Seal the rear cover of a robot joint against grinding dust and splashed water, to IP54, in a welding shop where oil mist is normal.

The housing's rear face is a ring, Ø116 outside and Ø102 inside. Four Ø14 pockets centred on Ø93.1 cut into its inner edge, at 30°, 150°, 210° and 330°. Four M3 screws on Ø108, at 45° and every 90° from there, hold a flat aluminium cover. The cover is 2.5 mm thick at its rim and has a Ø101.4 spigot, a lip 2.7 mm wide and 2.5 mm deep, that enters the bore. With the screws tight, 0.4 mm is left between the faces. The cover comes off for service, and the seal should survive that. Two joints per arm, 300 a year, and no money for a cutting die.

Oil mist points to NBR. A flat ring cut from 0.5 mm sheet closes to 0.4 mm, a squeeze of 20%. In NBR of about 5 MPa, with both faces greased so that it can spread, that takes about 1 MPa, or 6.6 N on each millimetre of the rim. Four screws are too few for it. Over the 85 mm between two of them the cover's rim and lip, taken as a clamped beam of 50 mm⁴, would bow by 0.26 mm, more than the whole 0.1 mm squeeze, and the joint could open to splashes. So the gasket has eight holes, for four more M3 screws on Ø108, at 0°, 90°, 180° and 270°. The designers of housing and cover are asked to match them: four more M3 threads, 8 mm deep, in the housing's rear face, and four more 3.4 mm holes, countersunk like the first four, in the cover. Half the span bows a sixteenth as much, 0.02 mm. An O-ring would need a groove in a face only 7 mm wide that also has to hold the screws.

The ring is Ø115.6 outside and Ø102.4 inside, 0.2 mm back from each edge of the face, so no rubber shows outside or hangs into the bore until the screws are tightened. As cut, it clears the cover's spigot by 0.5 mm all round. Rubber keeps its volume, so at 20% squeeze the 6.6 mm band spreads to 8.25 mm, 0.8 mm each way. It then stands about 0.6 mm out of the joint and touches the spigot; neither harms the seal.

The inner edge follows the four pockets. The band is 4.2 mm wide there and 6.6 mm elsewhere. Screw holes are 3.2 mm, so the screws also locate the gasket. Laser cutting makes this outline without a die.

The model, in CadQuery:

```python
"""Large gasket."""

from math import cos, radians, sin
import cadquery as cq

GASKET_T = 0.5

od = 116
motor = 85  # stator diameter
chamber = 102
small = 3  # thread of the small screws
cover_r = chamber / 2 + 3
relief = 2 * small + 8  # room round the rear flange's screws for the chucks of drill, tap and driver


def polar(r, angle):
    return r * cos(radians(angle)), r * sin(radians(angle))


rear_screws = [polar((chamber + motor) / 4 - 0.2, a) for a in (30, 150, 210, 330)]

result = (
    cq.Workplane("XY")
    .circle(od / 2 - 0.2)
    .circle(chamber / 2 + 0.2)
    .extrude(GASKET_T)
    # a relief at each screw of the rear flange
    .pushPoints(rear_screws)
    .circle(relief / 2)
    .cutThruAll()
    # between only four screws the cover would bow and open the joint
    .polarArray(cover_r, 45, 360, 8)
    .circle(small / 2 + 0.1)
    .cutThruAll()
)
```
